This is the floor of a quadcopter's body, 150 a year. Datum: body centre, x left, y aft; mm.

- Eight upright struts enter it by tabs 8.9 × 4, at (±24.5, −129.4), (±47.4, −49.5), (±44.1, 48.7), (±15.2, 126.7), headed 0.2°, −32.2°, 36.5°, 4.1° from +x, mirrored on the right. Each pulls outward with 103 N.
- M3 posts: (±23.9, −121.4), (±23.9, −137.4), (±51.2, −42.4), (±42.6, −55.9), (±38.8, 54.8), (±48.3, 41.9), (±17, 117.5), (±16, 135.5).
- Camera hoops, M2: (±13.25, −191.8), (±13.25, −183.8).
- The tilting camera dips to the floor back to y −192.6, 15 wide.
- Bays at y −72 and 64 each take M2 units on 25.5 or 20 squares.
- Board tray, M3: (±20, ±27). Under it, 5.7 screw heads on a 30.5 square float just above the floor.

Everything here meets one flat face, so I rout the plate from 2.5 mm phenolic laminate in one set-up. Sheet needs no tooling at 150 a year.

The strut slots are 9 × 4.2 mm: 0.1 mm of play lengthways, where the load acts, and 0.2 mm across, where sheet thickness scatters. Their corners are relieved at 1.1 mm radius for a 2 mm cutter. That leaves 1.1 mm of flat at each slot end, so 103 N on 1.1 × 2 mm is 47 MPa if friction takes nothing.

The outline swells into lobes round the strut roots and draws in between them. A 7.5 mm deep notch in the nose lets the camera swing. Triangular windows lighten the areas between the mountings and leave bands that join the strut roots.

Both board squares are drilled in both bays. The floating screw heads get 8 mm holes, which leave 1.15 mm all round.

CAD program (FreeCAD, mm):

```python
"""Bottom plate."""

import math

import FreeCAD as App
import Part
from FreeCAD import Vector

M3_HOLE, M2_HOLE = 3.2, 2.2
PLATE_T, STRUT_T = 2.5, 4
CORNER_R = 1.1  # slot reliefs, a little over the radius of the 2 mm burr
SHEET_PLAY = 0.2
FRONT_MOTOR, FRONT_HEADING = (167, -127), -16
REAR_MOTOR, REAR_HEADING = (157.5, 135), 20.3
V_HALF_ANGLE = 16.2
TIP_TAB_AT = (-18.7, 7.4)  # from the motor axis, along and across the heading
STRUT_SPAN = 122.5  # root tab to tip tab
ROOT_TAB = 9
NOSE_Y, NOTCH_HALF = -196, 11
NOSE_EDGE = [(NOTCH_HALF, NOSE_Y, 0.8, 0), (17, NOSE_Y, 2, 0), (20.5, -189, 6, 0.9), (22, -143.5, 5, 0), (36.5, -142.5, 4, 0), (36.5, -116, 0, 5.5)]
TAIL_EDGE = [(56.5, 38.5, 7, 0), (56, 53, 6, 5.6), (28.2, 115, 0, 0), (26, 147, 11, 0)]
BOTTOM_WAIST = [(59.5, -53, 6, 0), (58.5, -41.5, 6, 3.6), (41, -2, 0, 3.4)]
NOSE_NOTCH, TAIL_HOLLOW = 7.5, 2.7
POST_SIDE, POST_BACK = 8, -0.6  # standoffs beside a root tab
TAIL_POSTS = [(16, 135.5), (17, 117.5)]  # the rear pair is 32 apart
BOTTOM_NOSE_WINDOW = (-158, 16, 32, 2)
BOTTOM_MIDDLE_WINDOWS = [
    [(0, -81, 3), (-21, -112, 4), (21, -112, 4)],
    [(0, -64, 2), (19, -41, 2), (-19, -41, 2)],
    [(0, 55, 2), (-15, 34, 2), (15, 34, 2)],
    [(0, 73, 2), (17, 109, 3), (-17, 109, 3)],
]
BOTTOM_SIDE_WINDOWS = [[(9, -72, 2), (21.5, -88, 2), (33, -55, 2)], [(9, 64, 2), (25, 51, 2), (25, 77, 2)]]
FRONT_BAY_Y, REAR_BAY_Y = -72, 64
STACK_SQUARE, VIDEO_SQUARE, SMALL_SQUARE = 30.5, 25.5, 20  # the three standard board patterns
CAGE_X = 13.25
CAGE_SCREWS_Y = (-191.8, -183.8)
TRAY_FEET = (20, 27)
HEAD_ROOM = 8  # holes under the stack screws' heads, which float with the tray
SIDES = (1, -1)


def turned(point, angle, about=(0, 0)):
    c, s = math.cos(math.radians(angle)), math.sin(math.radians(angle))
    return about[0] + point[0] * c - point[1] * s, about[1] + point[0] * s + point[1] * c


def square(side, y=0):
    return [(i * side / 2, y + j * side / 2) for i in SIDES for j in SIDES]


class Arm:
    """One V of struts with its mount. side is +1 on the left; hand is the side of the mount, seen outward, that has the diagonal strut."""

    def __init__(self, motor, heading, side):
        self.side, self.front = side, motor[1] < 0
        self.at = (side * motor[0], motor[1])
        self.heading = heading if side > 0 else 180 - heading
        self.hand = side if self.front else -side

    def strut(self, diagonal):
        """Root tab's middle, and heading."""
        way = self.hand if diagonal else -self.hand
        tip = turned((TIP_TAB_AT[0], way * TIP_TAB_AT[1]), self.heading, self.at)
        heading = self.heading - way * V_HALF_ANGLE
        return turned((-STRUT_SPAN, 0), heading, tip), heading

    def posts(self):
        if self.front:
            tail, struts = [], [self.strut(False), self.strut(True)]
        else:
            tail, struts = [(self.side * x, y) for x, y in TAIL_POSTS], [self.strut(True)]
        return [turned((POST_BACK, s * POST_SIDE), heading, root) for root, heading in struts for s in SIDES] + tail


ARMS = [Arm(FRONT_MOTOR, FRONT_HEADING, 1), Arm(FRONT_MOTOR, FRONT_HEADING, -1),
        Arm(REAR_MOTOR, REAR_HEADING, 1), Arm(REAR_MOTOR, REAR_HEADING, -1)]
STRUTS = [arm.strut(diagonal) for arm in ARMS for diagonal in (False, True)]
POSTS = [post for arm in ARMS for post in arm.posts()]
CAGE_SCREWS = [(s * CAGE_X, y) for s in SIDES for y in CAGE_SCREWS_Y]
TRAY_SCREWS = [(i * TRAY_FEET[0], j * TRAY_FEET[1]) for i in SIDES for j in SIDES]


def prism(edges):
    return Part.Face(Part.Wire(edges)).extrude(Vector(0, 0, PLATE_T))


def contour(rows):
    """A solid of the plate's thickness from corners (x, y, radius, hollow), anticlockwise; hollow bows the edge to the next corner inward."""
    rows = [(*row, 0)[:4] for row in rows]
    edges = []
    for (x, y, _, hollow), (x1, y1, *_) in zip(rows, rows[1:] + rows[:1]):
        start, end = Vector(x, y, 0), Vector(x1, y1, 0)
        if hollow:
            inward = Vector(y - y1, x1 - x, 0).normalize()
            edges.append(Part.Arc(start, (start + end) * 0.5 + inward * hollow, end).toShape())
        else:
            edges.append(Part.LineSegment(start, end).toShape())
    solid = prism(edges)
    for x, y, radius, _ in rows:
        if radius:
            middle = Vector(x, y, PLATE_T / 2)
            corner = [e for e in solid.Edges if e.CenterOfMass.distanceToPoint(middle) < 0.001]
            solid = solid.makeFillet(radius, corner)
    return solid


def both_halves(half, first_hollow, last_hollow):
    """The corners of a half outline and of its mirror image in x, with the hollows of the two edges that cross the middle."""
    hollows = [row[3] for row in half[:-1]]
    other = [(-x, y, r, h) for (x, y, r, _), h in zip(half[::-1], hollows[::-1] + [first_hollow])]
    return half[:-1] + [(*half[-1][:3], last_hollow)] + other


def windows(middle, side):
    return [contour(w) for w in middle] + [contour([(s * x, y, r) for x, y, r in w]) for w in side for s in SIDES]


def tab_slot(length):
    """A slot for a strut's tab, with its four corners relieved."""
    width, inset = STRUT_T + SHEET_PLAY, CORNER_R * math.sqrt(0.5) - 0.02
    reach = math.sqrt(CORNER_R**2 - inset**2)  # from a relief's centre to where it meets the sides
    bulge = CORNER_R * math.sqrt(0.5)
    arcs = []
    for i, j in [(1, 1), (-1, 1), (-1, -1), (1, -1)]:
        x, y = i * (length / 2 - inset), j * (width / 2 - inset)
        on_end = Vector(i * length / 2, y - j * reach, 0)
        on_side = Vector(x - i * reach, j * width / 2, 0)
        start, end = (on_end, on_side) if i == j else (on_side, on_end)
        arcs.append((start, Vector(x + i * bulge, y + j * bulge, 0), end))
    edges = []
    for arc, following in zip(arcs, arcs[1:] + arcs[:1]):
        edges.append(Part.Arc(*arc).toShape())
        edges.append(Part.LineSegment(arc[2], following[0]).toShape())
    return prism(edges)


def holes(points, radius):
    return [Part.makeCylinder(radius, PLATE_T, Vector(x, y, 0)) for x, y in points]


def body_blank(waist):
    blank = contour(both_halves(NOSE_EDGE + waist + TAIL_EDGE, NOSE_NOTCH, TAIL_HOLLOW))
    slot = tab_slot(ROOT_TAB)
    slots = []
    for (x, y), heading in STRUTS:
        place = App.Placement(Vector(x, y, 0), App.Rotation(Vector(0, 0, 1), heading))
        slots.append(slot.transformed(place.toMatrix()))
    return blank.cut(slots + holes(POSTS, M3_HOLE / 2) + holes(CAGE_SCREWS, M2_HOLE / 2))


plate = body_blank(BOTTOM_WAIST)
plate = plate.cut(windows(BOTTOM_MIDDLE_WINDOWS, BOTTOM_SIDE_WINDOWS))
window_y, window_w, window_l, window_r = BOTTOM_NOSE_WINDOW
plate = plate.cut(contour([(i * window_w / 2, window_y + j * window_l / 2, window_r)
                           for i, j in [(1, 1), (-1, 1), (-1, -1), (1, -1)]]))

# Board patterns of the front and rear bays, the feet of the stack tray and room for its screw heads
boards = [p for y in (FRONT_BAY_Y, REAR_BAY_Y) for side in (VIDEO_SQUARE, SMALL_SQUARE) for p in square(side, y)]
plate = plate.cut(holes(boards, M2_HOLE / 2)
                  + holes(TRAY_SCREWS, M3_HOLE / 2)
                  + holes(square(STACK_SQUARE), HEAD_ROOM / 2))

result = plate
Part.show(result)
```
